This is a flat leg for a marching toy of 8 g, 400,000 a year, fitted by hand. Datum: the crank pin, z up along the leg, y back.

The pin is 1.2 mm thick, with two nibs 1.6 mm across that keep the leg on, and circles with a 1.5 mm throw. A fixed level tab, 2.1 x 0.8 mm, guides the leg 15.6 to 18.6 mm above the pin as it leans 2 to 12 degrees. Its head is 4.6 mm wide and must pass through the leg when that is held level.

Two 0.8 mm cross bars carry the toy on a sole at z -24.5. They cross the leg at y ±9.9 and meet it 3.8 mm above the sole.

From the crankshaft's axis: a 1.5 mm stem lies 7.8 behind, and slot roots lie 9.4 ahead at 7.8 below and 3.0 ahead at 14.2 above. Loads: 1.3 N at the pin and 0.64 N mm of sideways bending.

The leg has to click over nibs wider than its hole, so it needs a material that gives and recovers. I die-cut it from 0.8 mm polypropylene. The pin hole is 1.4 mm: free on the 1.2 mm pin, and 0.2 mm tight over the nibs.

The guide slot is 2.5 mm wide, so the tab's head can't come out in use. It is 7.1 mm long, so the head passes while the leg is level, and it leaves about 0.7 mm beyond the upper end of the stroke.

The thigh's rear edge stays within 4.3 mm of the pin. With the pin fully back, more than 1 mm remains to the stem.

The shin is about 4 mm wide. There 0.64 N mm gives 0.64 / (4 x 0.8² / 6) = 1.5 MPa, so stiffness matters more than strength. The foot is 25 mm long, with two slots from below that narrow to 0.7 mm and grip the bars. Its lower edge stays 0.2 mm above the sole, so that only the bars touch the desk.

The part in build123d (millimetres):

```python
"""Leg, drawn flat about the crank pin: X is the brief's y (back), Y its z (up along the leg), and Z runs through the sheet from its middle."""

from math import atan2, degrees, hypot
from build123d import *

SHEET = 0.8
GRIP = 0.7  # fixed slots narrow to a throat that bites the sheet
LEAD_IN = 0.3
FOOT_LAP = 3.8
LEG_TOP = 22.0
LEG_TOP_HALF = 3.4
SOLE = -24.5
LEG_SLOT, LEG_SLOT_WIDE, PIN_HOLE_D = (13.2, 20.3), 2.5, 1.4
THIGH_BACK = [(1.6, -7), (4.3, -1, 4), (4.3, 6, 20)]
THIGH_FRONT = [(-LEG_TOP_HALF, 12.2, 2), (-4.2, 10, 2), (-4.0, 0, 4), (-5.3, -3.5, 4), (-4.6, -7)]
KNEE, KNEE_D = (-1.4, -8.6), 6.8
FOOT_TOP, FOOT_HALF, TOE, TOE_Z, BAR_Y = -16.7, 11.3, 12.7, -21.7, 9.9
SHIN = [(2.3, FOOT_TOP), (0.7, -11), (-3.4, -11), (-2.1, FOOT_TOP)]
LEG_LIFT = 0.2  # the foot bars carry, the leg's own edge stays clear


def bearing(a, b):
    """Direction from a to b."""
    return degrees(atan2(b[1] - a[1], b[0] - a[0]))


def whole(half):
    """A symmetric outline from its half."""
    return [p for p in half if p[0]] + [(-p[0], *p[1:]) for p in reversed(half) if p[0]]


def rounded(corners):
    """A face from corners, each with its radius."""
    with BuildSketch() as sketch:
        with BuildLine():
            Polyline(*[c[:2] for c in corners], close=True)
        make_face()
        for u, v, radius in [c for c in corners if len(c) == 3]:
            fillet(sketch.vertices().sort_by_distance((u, v, 0))[0], radius)
    face = sketch.face()
    return face if face.normal_at().Z > 0 else -face


def slit(mouth, root, throat=GRIP):
    """A slot from an edge to its root, with a flared mouth."""
    deep, half = hypot(root[0] - mouth[0], root[1] - mouth[1]), throat / 2
    flared = [(half + LEAD_IN, -1), (half + LEAD_IN, 0), (half, 2 * LEAD_IN), (max(throat, SHEET) / 2, deep)]
    return Location(mouth, bearing(mouth, root) - 90) * rounded(whole(flared))


crown, edge = LEG_TOP - LEG_TOP_HALF, SOLE + LEG_LIFT
with BuildPart() as leg:
    with BuildSketch():
        add(rounded([*THIGH_BACK, (LEG_TOP_HALF, crown), (-LEG_TOP_HALF, crown), *THIGH_FRONT]))
        with Locations((0, crown)):
            Circle(LEG_TOP_HALF)
        with Locations(KNEE):
            Circle(KNEE_D / 2)
        add(rounded(SHIN))
        add(rounded(whole([(FOOT_HALF, edge, 0.3), (TOE, TOE_Z, 1), (FOOT_HALF, FOOT_TOP, 0.5)])))
        Circle(PIN_HOLE_D / 2, mode=Mode.SUBTRACT)
        with Locations((0, sum(LEG_SLOT) / 2)):
            SlotOverall(LEG_SLOT[1] - LEG_SLOT[0], LEG_SLOT_WIDE, rotation=90, mode=Mode.SUBTRACT)
        for side in (-1, 1):
            add(slit((side * BAR_Y, edge), (side * BAR_Y, SOLE + FOOT_LAP)), mode=Mode.SUBTRACT)
    extrude(amount=SHEET / 2, both=True)

result = leg.part
```
